- The fixed side of a drum brake on a tracked chassis: holds the shoes' two pivot pins and one end of the camshaft.
- Datum: the axle's centre.
- Welded to an axle tube 66 mm in diameter, against its 70 mm shoulder.
- Pivot pins of 16 mm, 80 mm in front of the centre, 20 mm above and below it. They stand out about 40 mm to the shoes, reach 8 mm into this piece and are welded in.
- A bronze bush, 32 mm outside, is pressed in 86 mm behind the centre.
- The turning drum's mouth, 231 mm bore, surrounds the plate and must keep mud out without touching.
- Brake torque up to 2,000 N m, both ways.
- 300 a year.

A flat disc does the whole job, so I laser-cut it from 10 mm S355, which welds well to the tube and the pins.

The pins sit 82 mm from the centre, so 2,000 N m pushes them with 24 kN. If one pin took all of it, the pressure in its hole would be 24 kN / (16 x 8 mm) = 190 MPa. The pins stand out 40 mm and also twist the plate; how far is to be tested.

The disc is 228 mm across. That leaves 1.5 mm to the drum's mouth all round, a gap too narrow for much mud and wide enough for a welded plate's errors.

The centre hole is 66.4 mm: 0.4 mm lets the laser-cut edge slip over the tube. The holes for pins and bush decide how the shoes meet the cam, so they are drilled and reamed in one jig. The bush's hole is 0.02 mm small to hold it.

CAD program (FreeCAD, mm):

```python
"""Back plate."""

import FreeCAD as App
import Part
from FreeCAD import Vector

TIGHT = 0.02
CUT_GAP = 0.4  # a laser-cut hole round the bar that is welded into it
PLATE = 10
TUBE_STEP_D = 66
BACK_PLATE_R = 114
ANCHOR = (-80, 20)
ANCHOR_D = 16
CAM_Y = 86
BUSH = (25, 32, 20, 39, 3.5)  # bore, outside, length, flange, flange thickness
SIDES = (-1, 1)
ANCHORS = [(ANCHOR[0], v * ANCHOR[1]) for v in SIDES]


def hole(radius, x, y):
    return Part.makeCylinder(radius, PLATE + 2, Vector(x, y, -1))


plate = Part.makeCylinder(BACK_PLATE_R, PLATE)
plate = plate.cut(hole((TUBE_STEP_D + CUT_GAP) / 2, 0, 0))
plate = plate.cut(hole((BUSH[1] - TIGHT) / 2, CAM_Y, 0))
for x, y in ANCHORS:
    plate = plate.cut(hole(ANCHOR_D / 2, x, y))

result = plate
Part.show(result)
```
